Design the lower suspension arm for a small four-wheeled robot; one part must serve all four corners, 400 a year. Its inner pivot is a 12 mm pin in flanged bushes, 14 mm outside and 15 mm long with 1.5 mm flanges, between plates 104 mm apart. The outer pivot, parallel and 125 mm away, is a 12 mm pin through a wheel carrier that measures 75 mm over its bush flanges. A damper eye, 14 mm wide and 22 mm across, sits on another 12 mm pin, 100 mm from the inner pivot and 77.8 mm to one side of the arm's middle. It pushes with up to 1.9 kN. The arm swings 11.5 degrees each way. One plate's edge reaches 17 mm outward from the inner pivot, and the tyre's side stands 140 mm from it. Water and grit get everywhere.

A fork with a damper clevis on one side meets all three pins. I mill it from 6061-T6 plate: 400 a year do not call for forging dies, and the bores need machining anyway.

The body is 24 mm thick and 100 mm wide, which with two bush flanges leaves 1 mm between the plates. The fork opens to 75.4 mm for the 75 mm carrier. Inner bores are 14 mm for the bushes; outer bores are 12 mm for the pin.

The clevis leaves the fork's side 36 mm from the inner pivot, past the plate's edge, and ends at 111 mm, well short of the tyre. Its slot is 14.4 mm wide. Ears on both sides of the eye put the pin in double shear: 1.9 kN over two 113 mm² sections is 8 MPa. The weakest place is the fork's 12.3 × 24 mm leg beside the clevis: at most 65 N m of twist gives 73 MPa in shear, under half its yield.

The shape is symmetrical through its thickness, so turning it over gives the opposite hand.

The model, in FreeCAD:

```python
"""Lower wishbone. The upper wishbone's fork with a clevis for the damper. At full bump its pin takes 1.9 kN: 8 MPa in shear, and 19 MPa of bending in the outer ear at the slot's end."""

import math

import FreeCAD as App
import Part
from FreeCAD import Vector

ARM_L = 125
ARM_W, ARM_T, ARM_GAP, ARM_ROUND = 100, 24, 75.4, 10
PIN_D = 12
BUSH_D = 14
DAMPER_ARM = 100
DAMPER_Y = 77.8
CLEVIS_GRIP, CLEVIS_BACK, CLEVIS_NOSE, CLEVIS_SLOT, CLEVIS_R = 60, 42, 11, (14.4, 24), 4.5  # holds the damper's lower eye in double shear


def bore(x, y, d, depth):
    return Part.makeCylinder(d / 2, depth, Vector(x, y, 0), Vector(0, -1, 0))


def rounded(corners):
    """An outline from (x, y, radius) corners."""
    points = [Vector(x, y, 0) for x, y, radius in corners]
    arcs, ends = [], []
    for i, (x, y, radius) in enumerate(corners):
        p = points[i]
        if not radius:
            arcs.append(None)
            ends.append((p, p))
            continue
        before = (points[i - 1] - p).normalize()
        after = (points[(i + 1) % len(points)] - p).normalize()
        half = before.getAngle(after) / 2
        start = p + before * (radius / math.tan(half))
        end = p + after * (radius / math.tan(half))
        middle = p + (before + after).normalize() * (radius / math.sin(half) - radius)
        arcs.append(Part.Arc(start, middle, end).toShape())
        ends.append((start, end))
    edges = []
    for i, arc in enumerate(arcs):
        if arc:
            edges.append(arc)
        edges.append(Part.makeLine(ends[i][1], ends[(i + 1) % len(ends)][0]))
    return Part.Wire(edges)


def extrude_both(wire, amount):
    face = Part.Face(wire).translated(Vector(0, 0, -amount))
    return face.extrude(Vector(0, 0, 2 * amount))


def make_upper_wishbone():
    part = Part.makeBox(ARM_L + ARM_T, ARM_W, ARM_T, Vector(-ARM_T / 2, -ARM_W / 2, -ARM_T / 2))
    part = part.makeFillet(ARM_ROUND, [e for e in part.Edges if e.BoundBox.YLength > ARM_W / 2])
    opening = rounded([(ARM_T / 2, -ARM_GAP / 2, 8), (2 * ARM_L, -ARM_GAP / 2, 0),
                       (2 * ARM_L, ARM_GAP / 2, 0), (ARM_T / 2, ARM_GAP / 2, 8)])
    part = part.cut(extrude_both(opening, ARM_T))
    for x, d in ((0, BUSH_D), (ARM_L, PIN_D)):
        part = part.cut(bore(x, ARM_W / 2, d, ARM_W))
    return part


CLEVIS_Y = ARM_GAP / 2 + CLEVIS_GRIP

back, nose, side, (gap, depth) = DAMPER_ARM - CLEVIS_BACK, DAMPER_ARM + CLEVIS_NOSE, ARM_W / 2, CLEVIS_SLOT
clevis = extrude_both(
    rounded([(back - 30, side - 2, 0), (nose + CLEVIS_R + 0.2, side - 2, 0), (nose + CLEVIS_R + 0.2, side, 0), (nose, side, CLEVIS_R), (nose, CLEVIS_Y, 2),
             (back + 12, CLEVIS_Y, 16), (back - 12, side, 16), (back - 30, side, 0)]),
    ARM_T / 2)

slot_end = DAMPER_ARM - depth
low, high = DAMPER_Y - gap / 2, DAMPER_Y + gap / 2
a = Vector(slot_end + gap / 2, low, 0)
b = Vector(DAMPER_ARM + depth, low, 0)
c = Vector(DAMPER_ARM + depth, high, 0)
d = Vector(slot_end + gap / 2, high, 0)
slot = Part.Wire([
    Part.makeLine(a, b),
    Part.makeLine(b, c),
    Part.makeLine(c, d),
    Part.Arc(d, Vector(slot_end, DAMPER_Y, 0), a).toShape(),
])
clevis = clevis.cut(extrude_both(slot, ARM_T))

part = make_upper_wishbone().fuse(clevis).removeSplitter()
part = part.cut(bore(DAMPER_ARM, CLEVIS_Y, PIN_D, CLEVIS_GRIP))

result = part.removeSplitter()
Part.show(result)
```
